Design the fixing through which a chain lifts the inner stage of a mast, one on each side.

Datum: x back from the fork face, y from the centreline.

- The stage's rail has a flat rear face at x 216, from y 176 to y 220.
- The chain hangs at x 235, y 200. Its anchor has an M16 stem, a Ø26 head above and a nut of 24 across flats below.
- Upward pull: 9.3 kN at the rated load, on every lift.
- The stage travels the mast's full height. Fixed cross-members begin at x 288, and part of the next stage lies outside y 223.
- 1,200 a year.

The chain runs only 19 behind the rail, so a short, thick lug is stiffest. It is 25 mm S355 plate, laser cut and welded to the rail's rear face.

The root is 40 wide, from y 180 to y 220. It stays on the rail's face and leaves 3 to the neighbouring stage. The pull bends it by 9,300 x 19 = 177 Nm, which gives 177,000 / (40 x 25² / 6) = 42 MPa at the weld.

The lug reaches x 254, as far behind the chain as the rail is ahead of it. That leaves 34 to the fixed cross-members it passes. The two free corners are rounded at 14.

The hole is 17 for the M16 stem. With its centre 19 from the rail, the nut's corners still turn about 5 clear of the rail, so the chain can be adjusted in place.

CAD program (CadQuery, mm):

```python
"""Inner chain lug.

x runs back from the fork face; y = 0 is the chain's line, 200 from the centreline, and z = 0 the lug's underside.
"""

import cadquery as cq

INNER_X, INNER_DEPTH = 97, 119
INNER_REAR = INNER_X + INNER_DEPTH
LUG_T = 25
CHAIN_X = 235

result = (
    cq.Workplane("XY", origin=(INNER_REAR, 0, 0))
    .box(CHAIN_X + 19 - INNER_REAR, 40, LUG_T, centered=(False, True, False))
    .edges("|Z and >X")
    .fillet(14)
    .faces(">Z")
    .workplane(origin=(CHAIN_X, 0, 0))
    .hole(17)
)
```
